Two red eyes give a small robot figure its look; they are unlit, yet should seem to catch the light from the same side. Each sits on a flat ring 5.7 mm across on an ABS face, over a through hole of 2.6 mm that is 2.1 mm deep. Measured from the hole's axis, a spectacle frame leaves 2.7 mm free toward the nose, 3.1 toward the ear, 2.6 above and 2.9 below, and its front lies 2.1 mm ahead of the ring. Fingers will touch the eye, and it must not come off. The figure needs 20,000 eyes a year.

The eye is moulded in red ABS, so the colour can't wear off and solvent cement bonds it to the face. It is a dome 4.8 mm across and 1.8 high, which stays inside the spectacle frame on all sides and 0.3 mm behind its front.

A 2.4 mm peg goes into the hole with 0.2 mm of play for cement. It is 2 mm long, so it ends just short of the inside, and its tip is chamfered for hand assembly.

The gleam is a flat-bottomed dimple, 1.4 mm across, set 0.9 mm off the axis both ways. On its outer side the floor runs out through the dome's flank, so the rim is open there for about 0.7 mm. Since it isn't mirrored, one shape serves both eyes. The round peg doesn't set the angle, though: before the cement grips, whoever fits the eyes must turn both dimples to the upper right, as one faces the figure, so that the light seems to come from one side. The mould parts at the foot of the dome, the widest place, so no parting line crosses what one sees.

The part in CadQuery (millimetres):

```python
"""Eye."""

import cadquery as cq

LEAD_IN = 0.3
EYE_D = 4.8
EYE_H = 1.8
EYE_PEG_D, EYE_PEG_L = 2.4, 2
GLINT_D, GLINT_OFF, GLINT_DEPTH = 1.4, 0.9, 0.7

eye = (
    cq.Workplane("XZ")
    .moveTo(EYE_D / 2, 0)
    .spline(
        [(0.35 * EYE_D, 0.72 * EYE_H), (0, EYE_H)],
        tangents=[(-0.1, 1), (-1, 0)],
        includeCurrent=True,
    )
    .lineTo(0, -EYE_PEG_L)
    .lineTo(EYE_PEG_D / 2 - LEAD_IN, -EYE_PEG_L)
    .lineTo(EYE_PEG_D / 2, LEAD_IN - EYE_PEG_L)
    .lineTo(EYE_PEG_D / 2, 0)
    .close()
    .revolve(360, (0, 0), (0, 1))
)
glint = (
    cq.Workplane("XY")
    .workplane(offset=EYE_H - GLINT_DEPTH)
    .center(GLINT_OFF, GLINT_OFF)
    .circle(GLINT_D / 2)
    .extrude(EYE_H)
)

result = eye.cut(glint)
```
